Operators of a benchtop robot need somewhere to hang its hand pendant between uses. The holder goes on the outer face of the right column. 200 a year.

Column: 90 mm wide, with four M4 threads 17 mm either side of its centre line, in two rows 41 mm apart. Button-head screws stand 2.2 mm high.

Pendant: 380 g, 30 mm thick. The grip is 63 mm wide and at least 120 mm long; above it the case widens at 45 degrees to 94 mm. Keys cover the front of the grip, and the cable leaves its lower end.

It should lift out upwards with one hand and drop back without aiming. The holder may stand out no more than 50 mm from the column. Expect knocks and sticky hands.

The pendant's own shoulders can carry it, so the holder is an open channel with no floor, and the cable simply hangs through.

Inside width is 65 mm, 1 mm more than the grip on each side. The 45 degree shoulders come to rest on the top edges of the two side walls and centre the pendant as it drops.

The sides stand 41 mm out from the column. The pendant's back needs about 4 mm to clear the screw heads. A strip on the back sheet holds it 4.5 mm off the column, and its 30 mm thickness then leaves 5 mm of play in front. Lips 8 mm wide keep it from tipping out, with 52 mm open between them so most of the keypad shows.

Along a bare back sheet, a dropped pendant lands on the upper two screw heads, which stand 2.2 mm proud about 13 mm below the top edge. So a self-adhesive plastic strip runs down the middle of the back, 3 mm thick, 20 mm wide and 75 mm long, with its top end bevelled. It passes between the screw heads and carries the pendant over them with 0.8 mm to spare.

It is 75 mm high, which surrounds both screw rows and steadies the grip. Weight is under 4 N, so 1.5 mm DC01 is chosen for knocks rather than load. One laser-cut blank takes four bends, lips first because the finished sides would block them, then powder coat. The strip is bought, and stuck on last.

The part in OpenSCAD (millimetres):

```openscad
// Pendant holder.

$fn = 96;

CLEARANCE = 4.5;  // M4
SKIN = 1.5;
COLUMN_Y = [70, 160];
COLUMN_MID = (COLUMN_Y[0] + COLUMN_Y[1]) / 2;
WEB_Y = [COLUMN_MID - 17, COLUMN_MID + 17];
HOLDER_Z = [341, 416];
HOLDER_W = 68;
HOLDER_DEPTH = 41;
HOLDER_LIP = 8;
HOLDER_SCREWS = [for (y = WEB_Y, z = [358, 399]) [y, z]];

knee = 2 * SKIN;  // outside radius of the bends
eps = 0.01;

// The holder's outline, moved inwards; its corners stay concentric.
module outline(inset = 0) {
    offset(r = knee - inset)
        translate([knee, knee - HOLDER_W / 2])
            square([HOLDER_DEPTH - 2 * knee, HOLDER_W - 2 * knee]);
}

module section() {
    gap = HOLDER_W - 2 * HOLDER_LIP;
    difference() {
        outline();
        outline(SKIN);
        // the open front, between the lips
        translate([HOLDER_DEPTH / 2, -gap / 2])
            square([HOLDER_DEPTH, gap]);
    }
}

// The folded sheet; a bought plastic strip, 20 x 3 x 75, is stuck down the middle of its back after the powder coat.
module pendant_holder() {
    difference() {
        linear_extrude(HOLDER_Z[1] - HOLDER_Z[0])
            section();
        for (p = HOLDER_SCREWS)
            translate([-eps, p[0] - COLUMN_MID, p[1] - HOLDER_Z[0]])
                rotate([0, 90, 0])
                    cylinder(d = CLEARANCE, h = SKIN + 2 * eps);
    }
}

pendant_holder();
```
